Make the floor and long walls of a survey boat's fuel cell box, 750 x 620 x 273 high outside. Separate ends wrap round them. Origin: middle of the underside, x lengthwise.

Floor: M8 bolts to the boat at (±283, ±283). M5-size screws from below at x −170 and 130, y ±70 and ±260; and at y 165, x −335, −285, 185, 235. Cable glands at x −290, y −215 to −113.

Both walls, as (x, z): latches, each on two 4 mm rivets 56 apart, at x ±105 and ±310, z 232; M6 rings (±320, 45).

Wall y −310: M16 sockets at x 160, 195, 230, z 68; exhaust duct 108 x 80 at (125, 166); shelf on three M3 at x −245, −95, 55, 14.5 behind the wall.

Wall y +310: stop button (−205, 190); M16 glands (295, 120), (−290, 90), (256, 129.5).

A foam lid seal rests on the rim. Contents 14 kg at 3 g; salt spray. Five yearly.

The contents load the four M8 bolts with 14 x 9.81 x 3 = 412 N, about 100 N each. Sheet of 1.5 mm carries that, and 5052 folds and welds well and stands salt. The laser cuts every opening in the flat blank, so five boxes a year need no jig for drilling.

Floor and both walls are one folded piece, which leaves no seam along the long bottom edges. It is 742 mm long, short of the box's 750, so that the ends' bends fit round it.

The walls' tops turn 20 mm inward. These lips stiffen the edge that the latches pull on, give the lid's seal a flat seat and carry the shelf's three clinched nuts. Their ends are mitred at 45 degrees to meet the lips of the end pieces. Each mitre starts 2.5 mm from the wall's outside, which leaves a gap of 0.5 mm lengthwise. If it started at 4.5 mm, clear of the bend, the two would overlap by 1.5 mm and the ends couldn't be pushed home.

The exhaust leaves through six slots of 104 x 10 mm instead of one hole, which keeps coarse debris out. The five bars between them are 4 mm wide, together a quarter of the 80 mm height, so they stiffen the wall little; the hood welded over them does that. A finger still fits through a slot, but the fuel cell's fans lie 135 mm behind the wall's outside, beyond its reach. One slot, 28 mm wide, clears the whole row of cable glands, and the box lifts off over them.

The part in build123d (millimetres):

```python
"""Box tub."""

import math
from functools import cache
from build123d import *

LEG_TURNS = {"bow": 180, "port": 270, "stern": 0, "starboard": 90}
BODY_TURN = 45  # the vessel runs corner first
SHEET_BEND = 2  # inside radius
MOUNT_R = 400
BOX_L = 750
BOX_W = 620
BOX_H = 273
BOX_T = 1.5
BOX_LIP = 20
GASKET_T = 8
LID_SKIRT = 34
HOOD_X = 125
EXHAUST_Z = 166
EXHAUST_SLOTS, EXHAUST_SLOT = [EXHAUST_Z + 14 * (k - 2.5) for k in range(6)], (104, 10)  # under a hood welded to the wall
LATCH_XS = (-310, -105, 105, 310)
LATCH_H = 22
LATCH_PINS = (-28, 28)
LATCH_TOP = BOX_H + GASKET_T - LID_SKIRT
RING_XS, RING_Z = (-320, 320), 45
SOCKET_XS, SOCKET_Z = (160, 195, 230), 68
STOP_AT = (-205, 190)  # on the far side, at the other end from purge and relief
GLAND_X, GLAND_YS, GLAND_SLOT = -290, {"video": -215, "trunk": -181, "aerials": -147, "fuel cell": -113}, 28  # in the body's top; the box lifts off over their plugs
CYLINDER_L = 540
CYLINDER_AT = (-50, 165)
CYLINDER_Z = 128
DOME_L = 70
NECK_L = 20
SADDLE_XS = (-170, 130)
SADDLE_SCREWS = (-260, -70, 70, 260)
CHOCK_SCREWS = (35, 85)
SOLENOID_Z = 16
SHELF_X = -95
HANGING_SCREWS = [(x, 14.5) for x in (-150, 0, 150)]
DOWN = (Align.CENTER, Align.CENTER, Align.MAX)
CLEAR = {3: 3.4, 4: 4.5, 5: 5.5, 6: 6.6, 8: 9.0}


def polar(radius, angle):
    return radius * math.cos(math.radians(angle)), radius * math.sin(math.radians(angle))


def moved(spots, x=0, y=0):
    return [(a + x, b + y) for a, b in spots]


def at(spots, z):
    return [Pos(x, y, z) for x, y in spots]


def holes(d, deep, places):
    """Holes that run down the z of each place."""
    with Locations(*places):
        Cylinder(d / 2, deep, align=DOWN, mode=Mode.SUBTRACT)


def beside(line, gap):
    """The line that runs gap to the left of this one."""
    points = [Vector(*p) for p in line]
    lefts = [(b - a).normalized().rotate(Axis.Z, 90) for a, b in zip(points, points[1:])]
    corners = [p + (a + b) * (gap / (1 + a.dot(b))) for p, a, b in zip(points, lefts[:1] + lefts, lefts + lefts[-1:])]
    return [(p.X, p.Y) for p in corners]


def folded(line, thick, radius):
    """The section of a sheet that lies to the left of the line, with its bends."""
    other = beside(line, thick)
    with BuildSketch() as section:
        Polygon(*line, *other[::-1], align=None)
        for a, b, c, twin in zip(line, line[1:], line[2:], other[1:]):
            left = (Vector(*b) - Vector(*a)).cross(Vector(*c) - Vector(*b)).Z > 0
            fillet(section.vertices().sort_by_distance(b)[0], radius + thick * left)
            fillet(section.vertices().sort_by_distance(twin)[0], radius + thick * (not left))
    return section.sketch


CLINCH = {3: (4.2, 6.3, 1.5), 4: (5.4, 7.9, 2), 5: (6.4, 8.7, 2), 8: (10.5, 12.7, 5.5)}  # shank, body, height
CORNER_TURNS = [turn - BODY_TURN for turn in LEG_TURNS.values()]


def mounts():
    return [polar(MOUNT_R, turn) for turn in CORNER_TURNS]


def round_glands(wide):
    """A slot round the row of glands in the body's top."""
    first, *_, last = GLAND_YS.values()
    with BuildSketch() as plan:
        with Locations((GLAND_X, (first + last) / 2)):
            SlotCenterToCenter(last - first, wide, rotation=90)
    return plan.sketch


NEAR_WALL = Pos(0, -BOX_W / 2, 0) * Rot(90, 0, 0)
FAR_WALL = Rot(0, 0, 180) * NEAR_WALL
BEND_OUT = SHEET_BEND + BOX_T
LATCH_PIN_Z = LATCH_TOP - LATCH_H / 2 - 4
PURGE_AT, CAMERA_GLAND = (-295, 120), (290, 90)  # on the far wall
RELIEF_AT = (-CYLINDER_AT[0] - CYLINDER_L / 2 - NECK_L - SOLENOID_Z, BOX_T + CYLINDER_Z)
SHELF_NUTS = moved(HANGING_SCREWS, SHELF_X, -BOX_W / 2)
DOMES = [Pos(*CYLINDER_AT, 0) * Rot(0, 0, turn) * Pos(CYLINDER_L / 2 - DOME_L, 0, 0) for turn in (180, 0)]
TUB_SCREWS = [(x, y) for x in SADDLE_XS for y in SADDLE_SCREWS] + [tuple((dome * Pos(x, 0, 0)).position)[:2] for dome in DOMES for x in CHOCK_SCREWS]


def slots(size, places):
    long, wide = size
    with Locations(*places):
        Box(long - wide, wide, BOX_T, align=DOWN, mode=Mode.SUBTRACT)
    holes(wide, BOX_T, [place * Pos(side * (long - wide) / 2, 0, 0) for place in places for side in (-1, 1)])


@cache
def make_box_tub():
    """Floor and both long walls."""
    y, x = BOX_W / 2, BOX_L / 2 - BEND_OUT - 0.5
    line = [(BOX_LIP - y, BOX_H), (-y, BOX_H), (-y, 0), (y, 0), (y, BOX_H), (y - BOX_LIP, BOX_H)]
    with BuildPart() as tub:
        extrude(Plane.YZ * folded(line, BOX_T, SHEET_BEND), amount=x, both=True)
        with BuildSketch(Plane.XY.offset(BOX_H)):  # mitres, 0.5 short of the end pieces' lips
            for u, v in ((1, 1), (-1, 1), (-1, -1), (1, -1)):
                Polygon((u * x, v * (y - BEND_OUT + 1)), (u * (x - BOX_LIP), v * (y - BEND_OUT + 1 - BOX_LIP)), (u * x, v * (y - 2 * BOX_LIP)), align=None)
        extrude(amount=BEND_OUT, both=True, mode=Mode.SUBTRACT)
        slots(EXHAUST_SLOT, [NEAR_WALL * Pos(HOOD_X, z, 0) for z in EXHAUST_SLOTS])
        for wall in (NEAR_WALL, FAR_WALL):
            holes(4.1, BOX_T, [wall * Pos(u + pin, LATCH_PIN_Z, 0) for u in LATCH_XS for pin in LATCH_PINS])
            holes(CLEAR[6], BOX_T, [wall * Pos(u, RING_Z, 0) for u in RING_XS])
        holes(16.3, BOX_T, [NEAR_WALL * Pos(u, SOCKET_Z, 0) for u in SOCKET_XS] + [FAR_WALL * Pos(*spot, 0) for spot in (PURGE_AT, CAMERA_GLAND, RELIEF_AT)])
        holes(22.3, BOX_T, [FAR_WALL * Pos(-STOP_AT[0], STOP_AT[1], 0)])  # IEC 60947-5-1
        extrude(round_glands(GLAND_SLOT), amount=BOX_T, mode=Mode.SUBTRACT)
        holes(CLINCH[3][0], BOX_T, at(SHELF_NUTS, BOX_H))
        holes(CLEAR[8], BOX_T, at(mounts(), BOX_T))
        holes(CLEAR[5], BOX_T, at(TUB_SCREWS, BOX_T))
    return tub.part


result = make_box_tub()
```
